This gear sits on a worm gearmotor that swings the turret of a ball-throwing machine. Distances run from the gearbox's face: the 8 mm shaft ends at 18.5 mm, has a 10 mm step up to 5.5, and is cross-drilled 3 mm at 13. The mating sector has 74 teeth of module 1.5, lies between 6 and 11 mm, and its centre is 72 mm away; from 11 to 16 mm follows a fixed plate, in which a slot 19 mm wide follows the shaft's path. The motor gives 3 N m, 6 at peak, in both directions and with a jolt at each shot, and 3,000 gears are needed a year.

The centres leave 2 × 72 / 1.5 − 74 = 22 teeth, with a tip diameter of 36 mm. That is too wide for the slot, so the teeth have to end above the plate and the hub goes below.

The teeth run from the shaft's step at 5.5 mm to 10 mm. They cover 4 mm of the sector and clear the plate by 1. A hub of 16 mm carries on for 7 mm into the slot, with 1.5 mm free on each side.

At peak the teeth see 6 / 0.0165 = 364 N, or about 184 MPa at their roots over those 4 mm, which suits C45. Jolts both ways would work a set screw loose, so a spring pin of 3 x 14 mm goes through hub and shaft. It carries 6 / 0.008 = 750 N at each side of the shaft and stays inside the hub. The piece is turned, reamed to 8.02 mm, drilled, hobbed and blackened.

The part in build123d (millimetres):

```python
"""Pan pinion. z = 0 is the hub's free end, 17 mm from the gearbox's face, and z runs toward the gearbox."""

import math
from build123d import *

MODULE, BACKLASH = 1.5, 0.15
PAN_PINION_TEETH = 22
PINION_HUB_L = 7
PAN_PINION_HUB_D, PAN_PINION_FACE = 16, 4.5
GEARBOX_SHAFT = (8, 18.5)
GEARBOX_SHOULDER = (10, 5.5)
CROSS_PIN, CROSS_PIN_Z = (3, 14), 13  # the spring pin of a cross-drilled shaft, and its height from the gearbox's face


def polar(radius, degrees):
    return radius * math.cos(math.radians(degrees)), radius * math.sin(math.radians(degrees))


def revolved(points, rounds=()):
    """A round piece from its half section (r, z); rounds: (radius, numbers of the corners to round)."""
    with BuildPart() as body:
        with BuildSketch(Plane.XZ) as section:
            Polygon(*points, align=None)
            for radius, corners in rounds:
                fillet([v for v in section.vertices() if any(math.dist((v.X, v.Y), points[k]) < 1e-6 for k in corners)], radius)
        revolve(axis=Axis.Z)
    return body.part


def tip_radius(teeth):
    return MODULE * (teeth + 2) / 2


def tooth_gaps(teeth, numbers):
    """Involute gaps of 20 degrees; gap 0 follows the tooth that lies on +x."""
    pitch = MODULE * teeth / 2
    base, root = polar(pitch, 20)[0], pitch - 1.25 * MODULE
    involute = lambda r: math.sqrt((r / base) ** 2 - 1) - math.acos(base / r)
    half = lambda r: math.degrees(math.pi / 2 / teeth + BACKLASH / 2 / pitch - involute(pitch) + involute(max(r, base)))
    radii = [max(base, root + 0.4 * MODULE), pitch + 0.1 * MODULE, tip_radius(teeth) + 0.2]
    with BuildSketch() as gap:
        with BuildLine():
            for s in (-1, 1):
                flank = ThreePointArc([polar(r, s * half(r)) for r in radii])
                Line(polar(root, s * 0.7 * half(radii[0])), flank @ 0)
            Line([polar(root, s * 0.7 * half(radii[0])) for s in (-1, 1)])
            Polyline(polar(radii[2], -half(radii[2])), (radii[2] + 1, 0), polar(radii[2], half(radii[2])))
        make_face()
    return [Rot(0, 0, (k + 0.5) * 360 / teeth) * gap.sketch for k in numbers]


def chamfered(outline):
    points = []
    for before, (r, z, *size), after in zip(outline[:1] + outline, outline, outline[1:] + outline[-1:]):
        for other in (before, after) if size else ():
            share = size[0] / math.dist((r, z), other[:2])
            points.append((r + (other[0] - r) * share, z + (other[1] - z) * share))
        points += [] if size else [(r, z)]
    return points


PINION_BORE = GEARBOX_SHAFT[0] / 2 + 0.01
PAN_PINION_L = PINION_HUB_L + PAN_PINION_FACE
PAN_PINION_PIN_Z = GEARBOX_SHOULDER[1] + PAN_PINION_L - CROSS_PIN_Z


def pinion_outline(teeth, hub_d, length):
    tip = tip_radius(teeth)
    return [(PINION_BORE, 0, 0.3), (hub_d / 2, 0, 0.5), (hub_d / 2, PINION_HUB_L), (tip, PINION_HUB_L, 0.5), (tip, length, 0.5), (PINION_BORE, length, 0.3)]


PAN_PINION = pinion_outline(PAN_PINION_TEETH, PAN_PINION_HUB_D, PAN_PINION_L)


def hobbed(outline, teeth, face):
    with BuildPart() as pinion:
        add(revolved(closed(outline)))
        with BuildSketch(Plane.XY.offset(PINION_HUB_L)):
            add(tooth_gaps(teeth, range(teeth)))
        extrude(amount=face, mode=Mode.SUBTRACT)
    return pinion.part


def closed(outline):
    """The corners of a ring's section, chamfered all round."""
    return chamfered([outline[-1][:2], *outline, outline[0][:2]])[1:-1]


with BuildPart() as pinion:
    add(hobbed(PAN_PINION, PAN_PINION_TEETH, PAN_PINION_FACE))
    with Locations((0, 0, PAN_PINION_PIN_Z)):
        Cylinder(CROSS_PIN[0] / 2, 2 * PAN_PINION_HUB_D, rotation=(0, 90, 0), mode=Mode.SUBTRACT)

result = pinion.part
```
